The head shaft of an inclined chip conveyor moves up the slope to take up worn chain. On each side its flange bearing sits on a plate that slides on the outside of the casing wall.

Positions are from the shaft's axis in its starting position, along the slope and square to it:

- Bearing: UCF207, its flange 117 mm square, four M12 bolts on a 92 mm square. The shaft is 40 mm thick where it passes the plate.
- Wall: flat steel with four fixed M12 studs, 60 mm down and 30 mm up the slope, 88 mm to either side.
- Travel: 30 mm down and 35 mm up the slope.
- Adjuster: an M16 rod in a lug, 50 mm wide and 20 mm thick, on the plate's outer face. It acts 125 mm down the slope and 20 mm off that face, and alone holds the position. On the drive side the lug's foot runs on to 100 mm above the rod, square to the slope, and the lug also takes the motor's base along.
- Jam: one chain pulls with 400 N m / 0.063 m = 6.35 kN down the slope, nearly all on one side.
- 120 a year.

The plate has to carry the bearing, slide on four studs and pass the pull to one rod. Flat 12 mm S235 does all three. It is laser-cut, and symmetrical, so one blank serves both sides.

Four slots, 13 mm wide and 78 mm long, give the M12 studs the full 65 mm of travel. They lie outside the bearing's flange, so the nuts can be reached with the bearing on. The nuts are only snug, and the rod can move the slide without anyone easing them.

The bearing's bolts go into threads in the plate, as nuts behind it would foul the wall. At 12 mm the thread is one diameter long. It is tapped after the lug is welded on. The 44 mm hole leaves 2 mm round the shaft.

The plate measures 225 x 210 mm and runs on to 145 mm below the shaft to carry the lug. At the lug, a jam bends it with at most 6,350 N x 26 mm / (50 x 12² / 6) = 138 MPa, if no more than the lug's own 50 mm of width carries. S235 yields at 235 MPa.

The part in build123d (millimetres):

```python
"""Bearing slide. Its lock nuts are only snug: the tension rod alone moves and holds it. The origin is on the shaft's axis, halfway through the plate, and y runs up the slope"""

from build123d import *

SIDES = (-1, 1)
TAKE_UP, SHAFT_SLOT = (-30, 35), 44  # more than a pitch in all, so that a worn chain can lose two links
SLIDE_T, SLIDE_W, SLIDE_ENDS = 12, 210, (-145, 80)
SLIDE_STUDS = [(n, h) for n in (-60, 30) for h in (-88, 88)]
UCF_BOLTS = 92
UCF_HOLES = [(a * UCF_BOLTS / 2, b * UCF_BOLTS / 2) for a in SIDES for b in SIDES]
BOLT, BOLT_HOLE = 12, 13  # the bearing's M12 threads, drawn at full diameter, and the width of the studs' slots


def shifted(a, b):
    return a[0] + b[0], a[1] + b[1]


def holes(points, d):
    """Round holes in the open sketch."""
    with Locations(*points):
        Circle(d / 2, mode=Mode.SUBTRACT)


def slots(points, travel, d):
    """Slots along x in the open sketch, in which a pin at each point has that travel."""
    with Locations(*[shifted(p, (sum(travel) / 2, 0)) for p in points]):
        SlotCenterToCenter(max(travel) - min(travel), d, mode=Mode.SUBTRACT)


with BuildPart() as slide:
    with BuildSketch(Plane.YZ):
        with Locations((sum(SLIDE_ENDS) / 2, 0)):
            RectangleRounded(SLIDE_ENDS[1] - SLIDE_ENDS[0], SLIDE_W, 8)
        holes([(0, 0)], SHAFT_SLOT)
        holes(UCF_HOLES, BOLT)
        slots(SLIDE_STUDS, [-end for end in TAKE_UP], BOLT_HOLE)
    extrude(amount=SLIDE_T / 2, both=True)

result = slide.part
```
